A rotary valve in a knee damper sets the flow of oil by a quarter turn. Design the part that turns. Heights are from the floor of the valve's bore.

- Sleeve, bronze: bore 5.000 to 5.005 mm from 0.2 to 15.2 mm, a cone to 4 mm at 16.6, then 4 mm up to 23.0 and 5 mm above.
- Two opposite 2.2 mm ports enter the sleeve at 12.0. Oil leaves through the open bottom.
- A 1.5 mm spring pin sets the end stops in a sleeve window at 21.5. At fully open it stands square to the ports; shut is 90 degrees on, counterclockwise seen from above.
- Drive: a tang 1.47 mm thick, reaching down to 23.3, in line with the ports when open. It gives 0.025 N m.
- Up to 150 bar and 4.5 litres a minute. Shut, it must almost hold; near shut, it must meter finely.
- An O-ring of 1 mm cord keeps oil from the motor.

1,200 a year.

A soft seal would be cut by the ports, so the core seals by its fit. It is 420 stainless, turned and milled, hardened, then ground to 4.985 to 4.990 mm. That leaves 0.010 to 0.020 mm of play.

A 2.2 mm cross port meets both sleeve ports, so the side pressures balance and the core turns easily. A 3 mm passage leads the oil down and out. The port is covered after 2 × asin(1.1 / 2.5) = 52 degrees. From there two slots, 0.5 mm wide and 0.35 mm deep, meter from about 0.35 mm² down to nothing at 82 degrees. The last 8 degrees are fully shut.

Above 14.6 mm the core steps down to a 4 mm stem with the O-ring's groove, because a smaller seal drags less. A 1.5 mm drain and a 0.8 mm cross hole lead leaked oil back to the passage, so pressure never builds up under that seal. The top has a 1.5 mm slot for the tang, and below it a cross hole for the stop pin.

The model, in FreeCAD:

```python
"""Valve core. Its cross port lines up with the sleeve's when open, and is covered at 52 degrees; two slots then meter 0.35 mm2 down to nothing at 82."""

import FreeCAD as App
import Part
from FreeCAD import Vector

EDGE = 0.4  # lead-in of bores and shaft ends
PLAY = 0.03  # running fits, off the shaft
VALVE_FLOOR = 48.5
PORT_Z = 60.5
VALVE_D = 8
SMALL_RING_DEPTH, SMALL_RING_WIDTH = 0.8, 1.4  # groove for an O-ring of 1 mm cord
CORE_D, CORE_BORE, CORE_BORE_TOP, CORE_RING_Z, CORE_TOP, PORT_D = 5, 3, 13.3, 18.2, 25.5, 2.2
CORE_PLAY = 0.01  # the ground core seals in its honed sleeve by this fit alone
STEM_D = 4
CORE_SHOULDER = 14.6
METERING_WIDTH, METERING_FLOOR, METERING_LAG = 0.5, 2.15, 26
DRAIN_D, DRAIN_PORT_D, DRAIN_Z = 1.5, 0.8, 15.1
STOP_PIN_D = 1.5
STOP_Z = 21.5
TANG = 1.5
TANG_LENGTH = 2.3
VALVE_PORT = PORT_Z - VALVE_FLOOR


def drill(piece, *holes):
    """Cuts holes in the piece being built."""
    return piece.cut([Part.makeCylinder(d / 2, depth, Vector(*at), Vector(*along)) for at, along, d, depth in holes])


def half_section(points):
    """Half section for a revolve about Z: (r, z) corners."""
    return Part.Face(Part.makePolygon([Vector(r, 0, z) for r, z in [*points, points[0]]]))


def groove(piece, z, width, d, to):
    """Cuts a square groove about Z, centred on z, from diameter d to diameter to."""
    corners = [(d / 2, z - width / 2), (to / 2, z - width / 2), (to / 2, z + width / 2), (d / 2, z + width / 2)]
    return piece.cut(half_section(corners).revolve(Vector(0, 0, 0), Vector(0, 0, 1), 360))


def pin_outside(d, start, end, play=PLAY):
    r = (d - play) / 2
    return [(r - EDGE, start), (r, start + EDGE), (r, end - EDGE), (r - EDGE, end)]


# holes: at, along, diameter, depth
VALVE_PORT_HOLE = ((0, -VALVE_D / 2, VALVE_PORT), (0, 1, 0), PORT_D, VALVE_D)
CORE_OUTSIDE = [
    *pin_outside(CORE_D, 0.05, CORE_SHOULDER, CORE_PLAY)[:2],
    ((CORE_D - CORE_PLAY) / 2, CORE_SHOULDER),
    ((STEM_D - 2 * PLAY) / 2, CORE_SHOULDER),
    *pin_outside(STEM_D - PLAY, 0, CORE_TOP)[2:],
]
CORE_GROOVE = (CORE_RING_Z, SMALL_RING_WIDTH, STEM_D - 2 * SMALL_RING_DEPTH, CORE_D)
CORE_HOLE = ((0, 0, 0), (0, 0, 1), CORE_BORE, CORE_BORE_TOP)
DRAIN_HOLES = [
    ((0, 0, 0), (0, 0, 1), DRAIN_D, DRAIN_Z + 0.5),
    ((0, -CORE_D / 2, DRAIN_Z), (0, 1, 0), DRAIN_PORT_D, CORE_D),
]  # keep pressure off shoulder and seal
STOP_PIN_HOLE = ((-CORE_D / 2, 0, STOP_Z), (1, 0, 0), STOP_PIN_D, CORE_D)

core = half_section([(0, CORE_OUTSIDE[0][1]), *CORE_OUTSIDE, (0, CORE_TOP)]).revolve(Vector(0, 0, 0), Vector(0, 0, 1), 360)
core = groove(core, *CORE_GROOVE)
core = drill(core, CORE_HOLE, VALVE_PORT_HOLE, *DRAIN_HOLES, STOP_PIN_HOLE)

metering_slot = Part.makeBox(1, CORE_D, METERING_WIDTH, Vector(METERING_FLOOR, -CORE_D / 2, VALVE_PORT - METERING_WIDTH / 2))
for turn in (90, 270):
    core = core.cut(metering_slot.rotated(Vector(0, 0, 0), Vector(0, 0, 1), turn - METERING_LAG))

tang_depth = TANG_LENGTH + 0.2
core = core.cut(Part.makeBox(TANG, 2 * CORE_D, tang_depth, Vector(-TANG / 2, -CORE_D, CORE_TOP - tang_depth)))

result = core.removeSplitter()
Part.show(result)
```
